Fixed axle for a track wheel on a mower; 6,000 a year.

From the inner cheek of a fork 62 mm wide, the parts on it are:
- the first of two 6204 bearings (bore 20, width 14), starting at 9.5 mm
- a 12 mm sleeve, the second bearing, and another 12 mm sleeve

The stack ends at 61.5 mm, so the set can slip into the fork. An M10 x 20 bolt comes in through each cheek, with 4 to 8 mm of plate under its head, and must clamp the inner rings. The wheel loads the axle with up to 910 N. It works in mud and water, and has to come out with spanners.

The bolts have to squeeze the bearings, not the axle, so the axle must be shorter than the stack. I make it 61 mm against 61.5; the outer sleeve then stands 0.5 mm proud and takes the clamping force.

A collar of 26 mm, 9.5 mm long, sets the first bearing's place and saves a loose spacer. The rest is a plain 20 mm journal, turned in the same chucking so that both bearings line up.

An 8.5 mm hole runs right through and is tapped M10 from both ends, 22 mm deep. A bolt enters by 16 mm at most, so it never bottoms. With 910 N in the middle of the 62 mm span, the moment is 14 N m, and the hollow section sees about 19 MPa.

It is turned from C45 bar and zinc-plated, with the bearing seats masked. Chamfers at both ends help the parts on and the set into the fork.

The model, in FreeCAD:

```python
"""Axle."""

import FreeCAD as App
import Part
from FreeCAD import Vector

BEARING_D = 20
BEARING_W = 14
SLEEVE_D = 26
SLEEVE_L = 12
LEAD_IN = 0.6
AXLE_BORE, AXLE_THREAD, WHEEL_SET_PLAY = 8.5, 22, 0.5  # a wheel set slips between the cheeks, and its bolts draw them in
BEAM_GAP = 62
BEARING_ZS = [BEAM_GAP / 2 - WHEEL_SET_PLAY - k * (SLEEVE_L + BEARING_W) for k in (2, 1)]  # from the middle of the track, outward
COLLAR_L = BEARING_ZS[0] + BEAM_GAP / 2
AXLE_L = BEAM_GAP - WHEEL_SET_PLAY - 0.5  # short, so that the bolts clamp the bearings

axle = Part.makeCylinder(SLEEVE_D / 2, COLLAR_L)
axle = axle.fuse(Part.makeCylinder(BEARING_D / 2, AXLE_L)).removeSplitter()
axle = axle.makeChamfer(1, [e for e in axle.Edges if abs(e.CenterOfMass.z - AXLE_L) < 1e-4])
axle = axle.makeChamfer(LEAD_IN, [e for e in axle.Edges if abs(e.CenterOfMass.z) < 1e-4])
axle = axle.cut(Part.makeCylinder(AXLE_BORE / 2, AXLE_L + 2, Vector(0, 0, -1)))
for z in (-1, AXLE_L - AXLE_THREAD):
    axle = axle.cut(Part.makeCylinder(10 / 2, AXLE_THREAD + 1, Vector(0, 0, z)))  # M10

result = axle
Part.show(result)
```
